This is the replaceable crushing face of a jaw crusher's swinging jaw; 20 a year with new machines. It wears fastest at its lower end.

Datum: the corner at the foot of the jaw's flat bed. There a lip 50 high overhangs the bed by 15 degrees. The bed runs 2,003 mm up to an abutment, and a clamping wedge with a 15 degree slope, 83 wide at the bed, sits between abutment and plate. A key 600 long, 76.2 wide and 19 high is welded on the bed's centre line, all round with fillets of 8, its middle 960 from the datum. The chamber is 1,200 wide.

The opposite plate has 14 teeth at 82.5 pitch, 40 high, with 35 crests; crests must face roots.

Load: 1.9 MN at mid-length each stroke, up to 6.8 MN in a rare overload. Lifted by crane with hammer-head keys. Our foundries pour carbon and low-alloy steel.

Since the lower end wears first, the plate must turn end for end, so everything on it is symmetrical. It is 1,920 mm long, with both ends bevelled by 15 degrees, so that it is longest at its back: one end hooks under the lip, the other takes the wedge. At 1,190 mm wide it has 5 mm free on each side.

Fifteen teeth at 82.5 mm pitch put each crest opposite a root of the 14-tooth plate. The roots have 8 mm radii against cracking. The body is 100 mm thick, with 27 mm more at mid-length.

Of the steels these foundries pour, I choose 42CrMo4, because it can be hardened against wear. It is cast in a full mould from a foam pattern, since few are made.

Eight recesses 25 mm deep lighten the back and leave lands to finish flat. The lands carry 1.9 MN at about 1.4 MPa. A 76.6 mm slot runs the full length over the key. Four slots of 100 x 36 mm open into recesses, where the lifting keys can turn.

The model, in CadQuery:

```python
"""Moving jaw plate. The origin is the middle of its back, 960 up the bed from the datum; x runs along the bed, and z points out of it."""

from math import radians, tan
import cadquery as cq

STRAP_T = 19.05
MOVING_L = 1920
CAST_FILLET = 10
PLATE_W, TOOTH_PITCH, TOOTH_H, CREST_W, ROOT_W, ROOT_R = 1190, 82.5, 40, 35, 12.5, 8
DOVETAIL = 15
MOVING_T, MOVING_BELLY = 100, 27
RECESS, RECESS_PITCH, RECESS_DEPTH = (260, 340, 40), (370, 540), 25
LIFT_SLOT = (100, 36)
MOVING_LIFT_X = 240
JAW_KEY = (600, 76.2, STRAP_T)  # length, width, height
KEY_SLOT_W, KEY_SLOT_DEPTH, KEY_SLOT_MOUTH, KEY_SLOT_R = JAW_KEY[1] + 0.4, 25, 10, 6
MOVING_PLATE = (MOVING_L, MOVING_T, MOVING_BELLY, 15, MOVING_LIFT_X)


def tooth_section(x, body, count):
    """A jaw plate's section at x: (across, height over its back)."""
    corners = []
    for k in range(count):
        middle, foot = (k - (count - 1) / 2) * TOOTH_PITCH, (TOOTH_PITCH - ROOT_W) / 2
        corners += [(middle - foot, body), (middle - CREST_W / 2, body + TOOTH_H), (middle + CREST_W / 2, body + TOOTH_H), (middle + foot, body)]
    corners = [c for c in corners if abs(c[0]) < PLATE_W / 2]
    edge = corners[0][1]
    points = [(PLATE_W / 2, 0), (PLATE_W / 2, edge), *corners[::-1], (-PLATE_W / 2, edge), (-PLATE_W / 2, 0)]
    face = cq.Face.makeFromWires(cq.Wire.makePolygon([cq.Vector(x, y, z) for y, z in points], close=True))
    roots = [v for v in face.Vertices() if abs(v.Z - body) < 1e-3]
    return face.fillet2D(ROOT_R, roots).outerWire()


def plate_bevel(length, body, belly):
    """What the dovetail takes off one end of a jaw plate, in the side view."""
    slope, top = tan(radians(DOVETAIL)), body + belly + 2 * TOOTH_H
    shoulder, toe = length / 2 - body * slope, length / 2 + body * slope
    return (
        cq.Workplane("XZ")
        .polyline([(toe, -body), (toe, top), (shoulder, top), (shoulder, body)])
        .close()
        .extrude(PLATE_W, both=True)
    )


def plate_casting(length, body, belly, teeth, lift_x):
    """A jaw plate on its back, with its teeth along x."""
    half = length / 2
    stations = [(-half, 0), (0, belly), (half, 0)]
    toothed = cq.Solid.makeLoft([tooth_section(x, body + rise, teeth) for x, rise in stations], True)
    back = cq.Workplane("XY").box(length, PLATE_W, body / 2, centered=(True, True, False))
    plate = cq.Workplane(obj=toothed).union(back)

    bevel = plate_bevel(length, body, belly)
    plate = plate.cut(bevel).cut(bevel.mirror("YZ"))

    recess_l, recess_w, recess_r = RECESS
    recess = (
        cq.Workplane("XY")
        .box(recess_l, recess_w, 2 * RECESS_DEPTH)
        .edges("|Z")
        .fillet(recess_r)
        .faces(">Z")
        .edges()
        .fillet(2 * CAST_FILLET)
        .val()
    )
    recesses = cq.Workplane("XY").rarray(*RECESS_PITCH, 4, 2).eachpoint(lambda loc: recess.moved(loc))
    plate = plate.cut(recesses)

    # four teeth in from each side; the lifting key turns in the recess
    lift_slots = (
        cq.Workplane("XY")
        .rarray(2 * lift_x, (teeth - 8) * TOOTH_PITCH, 2, 2)
        .slot2D(*LIFT_SLOT)
        .extrude(body + belly + TOOTH_H)
    )
    return plate.cut(lift_slots)


def key_slot(length):
    """The key slot; its flared mouth leads the plate onto its key and clears a key's welds"""
    half = KEY_SLOT_W / 2
    flank = [(half + 2 * KEY_SLOT_MOUTH, -KEY_SLOT_MOUTH), (half, KEY_SLOT_MOUTH), (half, KEY_SLOT_DEPTH)]
    return (
        cq.Workplane("YZ")
        .polyline(flank + [(-y, z) for y, z in flank[::-1]])
        .close()
        .extrude(length / 2, both=True)
        .edges("|X")
        .edges(">Z")
        .fillet(KEY_SLOT_R)
    )


def jaw_plate(length, body, belly, teeth, lift_x):
    """It can be turned end for end."""
    return plate_casting(length, body, belly, teeth, lift_x).cut(key_slot(length))


result = jaw_plate(*MOVING_PLATE)
```
